Two spray nozzles and their valve hang under each side rotor of a crop-spraying drone, and this part holds them in line. Its datum is the lower end of an upright 22 mm tube, which has a 3.2 mm cross hole 15 mm above that end, in line with the bar. The nozzles stand 85 mm outboard and 189 mm inboard of the tube. Each is a bulkhead body with an M16 thread and two flats 14 mm apart, fixed by a nut from above, and turned 5 degrees so that neighbouring fans pass each other. The valve's axis is 28 mm to one side of the tube; its 22 mm body reaches 18 mm down, and its flange has two M3 threads 36 mm apart along the bar. Hoses run over the top. A nozzle weighs about 30 g, and its cap is turned by hand. Chemicals drip everywhere. 80,000 a year.

The weights are small. What matters is that the long inboard side does not shake, and that a hand can turn a cap without twisting the nozzle.

At 80,000 a year one moulding in glass-filled nylon replaces a bar, a tube socket and a valve plate. The bar is a channel open downward, with a 2.2 mm top. It is 20 mm wide and about 22 mm deep at the tube, where bending is greatest, and runs out to 14 mm wide and 6.4 mm deep at the nozzles. Liquid cannot stand in it, and the flat top leaves the hoses free.

Each nozzle's hole has flats 14.4 mm apart, set at 5 degrees, so the body aims itself and cannot turn with its cap. The tube's socket rises 25 mm, and an 11 mm hole in its floor drains it. A 3.5 mm plate at the side has a 22.8 mm hole for the valve. Only the cross hole is drilled afterwards.

The model, in FreeCAD:

```python
"""Nozzle bar, with x outboard and z up. The middle of the tube's lower end is at (-93, 0, -263)."""

import math
import FreeCAD as App
import Part
from FreeCAD import Vector

DRAFT = 1.0
PIN_DRAFT = 0.55
DROP_X = -93
DROP_D = 22
BAR_TOP = -263
BAR_SOCKET = -238
BAR_WALL = 2.2
NOZZLE_X = (-8, -282)
VALVE_Y = -28
NOZZLE_D = 16
VALVE_D = 22
VALVE_PITCH = 36
NOZZLE_BOSS = 6.4
NOZZLE_FLATS = 14
FAN_SKEW = 5  # so that neighbouring fans pass each other


def slope(degrees):
    return math.tan(math.radians(degrees))


def outline(points, z):
    """A closed wire at that z through (x, y) or (x, y, corner radius)."""
    corners = []
    for a, b, c in zip(points[-1:] + points[:-1], points, points[1:] + points[:1]):
        corner = Vector(b[0], b[1], z)
        radius = b[2] if len(b) > 2 else 0
        if radius:
            u = (Vector(a[0], a[1], z) - corner).normalize()
            v = (Vector(c[0], c[1], z) - corner).normalize()
            half = u.getAngle(v) / 2
            reach = radius / math.tan(half)
            middle = corner + (u + v).normalize() * (radius / math.sin(half) - radius)
            corners.append((corner + u * reach, middle, corner + v * reach))
        else:
            corners.append((corner,))
    edges = []
    for here, there in zip(corners, corners[1:] + corners[:1]):
        if len(here) == 3:
            edges.append(Part.Arc(*here).toShape())
        edges.append(Part.LineSegment(here[-1], there[0]).toShape())
    return Part.Wire(edges)


def inset(points, by):
    """An anticlockwise outline moved inward."""
    moved = []
    for a, b, c in zip(points[-1:] + points[:-1], points, points[1:] + points[:1]):
        n, m = (Vector(p[1] - q[1], q[0] - p[0], 0).normalize() for p, q in ((a, b), (b, c)))
        shift = (n + m) * (by / (1 + n.dot(m)))
        radius = b[2] if len(b) > 2 else 0
        moved.append((b[0] + shift.x, b[1] + shift.y, max(radius - by, 0.4) if radius else 0))
    return moved


def oblong(w, h):
    return [(i * w / 2, j * h / 2) for i, j in ((1, -1), (1, 1), (-1, 1), (-1, -1))]


def drafted(points, start, end, draft=DRAFT):
    """A prism that has this outline at start and narrows toward end."""
    ends = [outline(points, start), outline(inset(points, abs(end - start) * slope(draft)), end)]
    return Part.makeLoft(ends, True, True)


def post(d, start, end, draft=0.0, at=(0, 0)):
    """A round upright post, d across at start, narrowing toward end."""
    base = Vector(at[0], at[1], start)
    axis = Vector(0, 0, 1 if end > start else -1)
    height = abs(end - start)
    if draft:
        return Part.makeCone(d / 2, d / 2 - height * slope(draft), height, base, axis)
    return Part.makeCylinder(d / 2, height, base, axis)


(outer, inner), boss = NOZZLE_X, BAR_TOP - NOZZLE_BOSS
plan = [(inner, -7), (DROP_X, -10), (outer, -7), (outer, 7), (DROP_X, 10), (inner, 7)]
keel = [(inner - 20, BAR_TOP + 1), (inner - 20, boss), (inner + 16, boss), (inner + 34, BAR_TOP - 18), (DROP_X, BAR_TOP - 22),
        (outer - 30, BAR_TOP - 18), (outer - 16, boss), (outer + 20, boss), (outer + 20, BAR_TOP + 1)]

# The hollow beam, with its lower side cut to the keel line
channel_top = BAR_TOP - BAR_WALL
channel = drafted(inset(plan, BAR_WALL + 0.4), channel_top, BAR_TOP - 24, -0.7)
channel = channel.makeFillet(1.2, [e for e in channel.Edges if abs(e.CenterOfMass.z - channel_top) < 0.01])
side = Part.Face(Part.makePolygon([Vector(x, -20, z) for x, z in keel + keel[:1]]))
beam = drafted(plan, BAR_TOP, BAR_TOP - 23, 0.7).cut(channel).common(side.extrude(Vector(0, 40, 0)))

# The valve plate, the nozzle bosses and the drop tube's socket
plate = drafted([(DROP_X - 24, VALVE_Y - 14, 12), (DROP_X + 24, VALVE_Y - 14, 12), (DROP_X + 24, 15, 14), (DROP_X - 24, 15, 14)],
                BAR_TOP, BAR_TOP - 3.5)
bosses = [post(NOZZLE_D + 6.5, BAR_TOP, boss, DRAFT, (x, 0)) for x in NOZZLE_X]
socket = post(DROP_D + 6.5, BAR_TOP, BAR_SOCKET, DRAFT, (DROP_X, 0))
bar = beam.multiFuse([plate, socket] + bosses).removeSplitter()

# Nozzle seats with two flats
seat = post(NOZZLE_D + 0.5, boss, BAR_TOP, DRAFT).common(drafted(oblong(NOZZLE_FLATS + 0.4, 20), boss, BAR_TOP))
seat.rotate(Vector(0, 0, 0), Vector(0, 0, 1), FAN_SKEW)
holes = [seat.translated(Vector(x, 0, 0)) for x in NOZZLE_X]

# Drop tube bore, its outlet and the cross pin
holes += [
    post(DROP_D + 0.55, BAR_SOCKET, BAR_TOP, PIN_DRAFT, (DROP_X, 0)),
    post(11, BAR_TOP, BAR_TOP - 4, 2, (DROP_X, 0)),
    Part.makeCylinder(3.2 / 2, 40, Vector(DROP_X - 20, 0, BAR_SOCKET - 10), Vector(1, 0, 0)),
]

# Valve and its two screws
holes.append(post(VALVE_D + 0.8, BAR_TOP, BAR_TOP - 4, 2, (DROP_X, VALVE_Y)))
for x in (DROP_X - VALVE_PITCH / 2, DROP_X + VALVE_PITCH / 2):
    holes.append(post(3.4, BAR_TOP, BAR_TOP - 4, at=(x, VALVE_Y)))

for hole in holes:
    bar = bar.cut(hole)

result = bar
Part.show(result)
```
